A toy lifts its body with a crank that must make half a turn, rest, and make the next half. Your piece turns steadily, once in 8 s, and produces that motion. It is also the driven side of the overload clutch.

Measure along its 4 mm knurled steel shaft from the shaft's collar (6 mm across). The crank's pinion is PA6, 16 teeth, module 1, at 18.05 mm centres. Its whole teeth lie from −0.3 to 3.4 mm, but two opposite ones end at 1.0 mm. Each stroke should take 144° of your turn; for the rest the pinion must be locked.

At 4.5 mm a PA6 gear is pressed against you by 25 N. It has six notches, 3 mm wide and 0.6 mm deep with 30° flanks, between radii 5.75 and 8.45 mm. It should skip at about 0.24 N m. Greased; 200,000 a year.

Half a turn of a 16-tooth pinion is eight tooth pitches. Taken in 144°, that makes this a 20-tooth gear with most of its teeth left out. Six are whole. One at each end is cut down to the rim, and the leading one starts the pinion by its short tooth, so the first whole tooth enters a gap and can't land on a tip.

From the middle of one cut-down tooth round to the middle of the other, over 234°, there is a plain rim of 9.95 mm radius, from 1.9 to 4.0 mm. The pinion's short tooth passes beside it with 0.9 mm to spare, and the whole teeth on either side rest on the rim and can't turn.

On the far face stand six ramped teeth, 3 mm wide and 0.6 mm high, from 6 to 8.2 mm radius. With 30° flanks, like those of the notches in the brief, they would skip too soon: at a greased friction of 0.15 (8.5°), 25 N x 7.1 mm x tan 38.5° = 0.14 N m, not 0.24, and the lift alone takes 0.13. So their flanks stand at 45°, which gives 25 N x 7.1 mm x tan 53.5° = 0.24 N m. The PA6 gear's designer is asked to give the notches 45° flanks too, with width and depth as they are: in 30° notches these teeth would stop 0.25 mm short of the floor, and still skip at 0.14 N m.

It is moulded in acetal, which slides well on PA6. At 0.24 N m a sector tooth carries 24 N, or about 24 / (1 x 3.7 x 0.32) = 20 MPa at its root. The hub is bored 3.96 mm to grip the shaft.

The model, in CadQuery:

```python
"""Clutch. A sector of teeth turns the dwell pinion by half a turn; then the rim locks it, and the toy drives on as car or robot.
x runs along the shaft; the collar's face, from which the brief measures, lies at x = -9.6."""

from math import acos, cos, degrees, pi, radians, sin, tan
import cadquery as cq

PRESSURE_ANGLE = 20
DWELL_MODULE = 1
SECTOR = 20
SECTOR_TEETH = 6
LOCK_RIM = 19.9
LOCK_GAP = 18
START_W, START_GAP = 1.3, 0.9  # width of the pinion's two narrow teeth, and their room beside the rim
TIMING_GEAR_X, SECTOR_X, DWELL_PINION_X = (-5.1, -1.9), (-9.6, -5.6), (-9.9, -5.6)
CLUTCH_D = 17.4
CLUTCH_RING = (6, 8.2)
CLUTCH_TEETH = 6
CLUTCH_TOOTH, CLUTCH_FLANK = (3, 0.6), 45  # width and height; the timing gear's notches need the same flanks
CLUTCH_SEAT = 3.96


def polar(radius, angle):
    return radius * cos(radians(angle)), radius * sin(radians(angle))


def disc(d, start, end):
    return cq.Workplane("YZ", origin=(start, 0, 0)).circle(d / 2).extrude(end - start)


def turned(profile):
    """A profile of (x, radius) points turned about the shaft."""
    return cq.Workplane("XY").polyline(profile).close().revolve(360, (0, 0, 0), (1, 0, 0))


def spur(teeth, start, end, module, backlash, kept):
    """Involute teeth, the first on the y axis. Only those are drawn that are kept."""
    pressure = radians(PRESSURE_ANGLE)
    pitch = module * teeth / 2
    base, root, tip = pitch * cos(pressure), pitch - 1.25 * module, pitch + module

    def involute(angle):
        return tan(angle) - angle

    def at(r, way, tooth):
        half = (module * pi / 2 - backlash) / (2 * pitch) + involute(pressure) - involute(acos(min(base / r, 1)))
        return polar(r, tooth * 360 / teeth + way * degrees(half))

    middle = (base + tip) / 2
    outline = cq.Workplane("YZ", origin=(start, 0, 0)).moveTo(*at(root, -1, kept[0]))
    for k in kept:
        if k != kept[0]:
            outline = outline.lineTo(*at(root, -1, k))
        outline = (
            outline.lineTo(*at(base, -1, k))
            .threePointArc(at(middle, -1, k), at(tip, -1, k))
            .lineTo(*at(tip, 1, k))
            .threePointArc(at(middle, 1, k), at(base, 1, k))
            .lineTo(*at(root, 1, k))
        )
    gap_middle = (kept[-1] + kept[0] + teeth) / 2
    outline = outline.threePointArc(at(root, 0, gap_middle), at(root, -1, kept[0]))
    return outline.close().extrude(end - start)


face, back = DWELL_PINION_X[0], SECTOR_X[1]
last = -SECTOR_TEETH * 360 / SECTOR
floor = TIMING_GEAR_X[0] - 2.2
slope = tan(radians(2))


def rim(over, x):
    points = [(0, 0), *(polar(LOCK_RIM, a) for a in (LOCK_GAP - over, 90, 180, last + over))]
    return cq.Workplane("YZ", origin=(x, 0, 0)).polyline(points).close().extrude(back - x)


lock = disc(LOCK_RIM, face, back)
clutch = spur(SECTOR, face, back, DWELL_MODULE, 0.1, range(-SECTOR_TEETH, 2))
clutch = clutch.cut(rim(180 / SECTOR, face).cut(lock))  # a tooth at each end is cut down to the rim; the leading one starts the pinion by its narrow tooth
clutch = clutch.union(rim(0, face + START_W + START_GAP).intersect(lock))
clutch = clutch.union(disc(CLUTCH_D, SECTOR_X[1], TIMING_GEAR_X[0]))

# the recess around the collar
clutch = clutch.cut(turned([
    (face, 0),
    (face, 7.2),
    (floor, 7.2 - (floor - face) * slope),
    (floor, 4),
    (SECTOR_X[0], 4 - (floor - SECTOR_X[0]) * slope),
    (SECTOR_X[0], 0),
]))
clutch = clutch.cut(disc(2 * CLUTCH_RING[0] - 0.6, TIMING_GEAR_X[0], TIMING_GEAR_X[0] - 0.6))  # clears the timing gear's gate

(width, height), run = CLUTCH_TOOTH, CLUTCH_TOOTH[1] / tan(radians(CLUTCH_FLANK))
section = [(0, -width / 2), (0, width / 2), (height, width / 2 - run), (height, run - width / 2)]
tooth = (
    cq.Workplane("XZ", origin=(TIMING_GEAR_X[0], CLUTCH_RING[0], 0))
    .polyline(section)
    .close()
    .extrude(CLUTCH_RING[0] - CLUTCH_RING[1])
)
for k in range(CLUTCH_TEETH):
    clutch = clutch.union(tooth.rotate((0, 0, 0), (1, 0, 0), k * 360 / CLUTCH_TEETH))

# the shaft's seat, with a lead-in chamfer
seat, lead = CLUTCH_SEAT / 2, 0.2
clutch = clutch.cut(turned([
    (SECTOR_X[0], 0),
    (SECTOR_X[0], seat + lead),
    (SECTOR_X[0] + lead, seat),
    (TIMING_GEAR_X[0], seat),
    (TIMING_GEAR_X[0], 0),
]))

result = clutch
```
